The innermost stage of a telescopic mast has two channel rails, joined at the foot by this cross member. Lift chains pull the stage up here, and a lift cylinder stands on it. 300 a year.

Datum: middle of the lower edge.
- Rails: backs at x = ±232, flanges 50 wide, against the front face.
- Chain bar, fitted from behind after the stage is in its rails: two tongues, 25 thick, from x = 190 to 232, underside at z = 90, reaching 22 in. They lift with 20.3 kN in all. Its 13.5 mm screw holes are at x = ±90 and ±150, z = 102.5.
- Cylinder: pushes down with 35 kN, or 67 kN when the relief valve opens, on a seat below, 85 in front; gussets lead this in at x = ±68.
- The cylinder's oil fitting (22 mm hexagon) passes through at x = 0, z = 47; a 25 mm cable grommet at x = -121, z = 47.

The chain force should reach the rails without loading a screw. So the tie has an open notch at each end, right behind the rail flanges, and the tongues push up against the notch's top edge at z = 115. Each bears 10.2 kN on about 42 x 22 mm, or 11 MPa. The notch is 26.5 high, which leaves 1.5 under the tongue for fitting. Four M12 threads only keep the bar from tipping.

Above the notches I keep 50 mm of plate, which sets the height at 165. The width of 464 matches the rails' backs.

The cylinder bends the tie with 17.5 kN x 139 mm = 2.4 kNm. With the 44 mm hole for the fitting, 25 mm plate sees about 32 MPa; the cylinder's offset adds some 55 MPa of torsion. At relief pressure both nearly double, which S355 still carries, and it welds well to the rails. The outline and holes are laser-cut, the threads drilled and tapped in a jig.

The part in build123d (millimetres):

```python
"""Inner foot tie. The chain bar's tongues bear on the tops of its two notches."""

from build123d import *

HEAVY_T = 25
MAST_X = 340
STEP = 54
STAGE_X = [MAST_X - k * STEP for k in range(4)]
INNER_TIE_Z = (230, 1160, 2440)
PORT_Z = 47
FREE_Z = INNER_TIE_Z[0]
CABLE_LINE = 43
FREE_SHEAVE_X = 78
FREE_CABLE_X = FREE_SHEAVE_X + CABLE_LINE
CHAIN_BAR_Z = 320
CHAIN_BAR_BOLTS = (-150, -90, 90, 150)
TONGUE_X = 190
FOOT_TIE_H = 165
DOWN = (Align.CENTER, Align.CENTER, Align.MAX)


def on(way, level, points):
    """Places on a face that looks along way, at that level; points give the other two coordinates."""
    axis, sign = "xyz".index(way[1]), 1 if way[0] == "+" else -1
    normal = [sign * (k == axis) for k in range(3)]
    across = [(0, sign, 0), (-sign, 0, 0), (1, 0, 0)][axis]
    return [Plane((*p[:axis], level, *p[axis:]), x_dir=across, z_dir=normal).location for p in points]


def symmetric(half):
    """An outline from its right half."""
    return [*half, *((-p[0], *p[1:]) for p in reversed(half))]


def outline(points, plane=Plane.XY):
    """A sketch through points (a, b) or (a, b, corner radius)."""
    area = sum(p[0] * q[1] - q[0] * p[1] for p, q in zip(points, [*points[1:], points[0]]))
    with BuildSketch(plane) as sketch:
        Polygon(*[p[:2] for p in (points if area > 0 else points[::-1])], align=None)
        for p in points:
            if len(p) > 2 and p[2]:
                fillet(sketch.vertices().sort_by_distance((p[0], p[1], 0))[0], p[2])
    return sketch.sketch


def holes(places, d, depth=None):
    """Through holes, or flat-bottomed ones of that depth."""
    with Locations(*places):
        if depth:
            Cylinder(d / 2, depth, align=DOWN, mode=Mode.SUBTRACT)
        else:
            Hole(d / 2)


x, low = STAGE_X[2], CHAIN_BAR_Z - FREE_Z
with BuildPart() as tie:
    extrude(outline(symmetric([(x, 0, 5), (x, low - 1.5), (TONGUE_X - 3, low - 1.5, 1.5), (TONGUE_X - 3, low + HEAVY_T, 1.5), (x, low + HEAVY_T), (x, FOOT_TIE_H, 5)]), Plane.XZ), HEAVY_T)
    holes(on("-y", 0, [(0, PORT_Z)]), 44)
    holes(on("-y", 0, [(-FREE_CABLE_X, PORT_Z)]), 25)
    holes(on("-y", 0, [(a, low + HEAVY_T / 2) for a in CHAIN_BAR_BOLTS]), 12)

result = tie.part
```
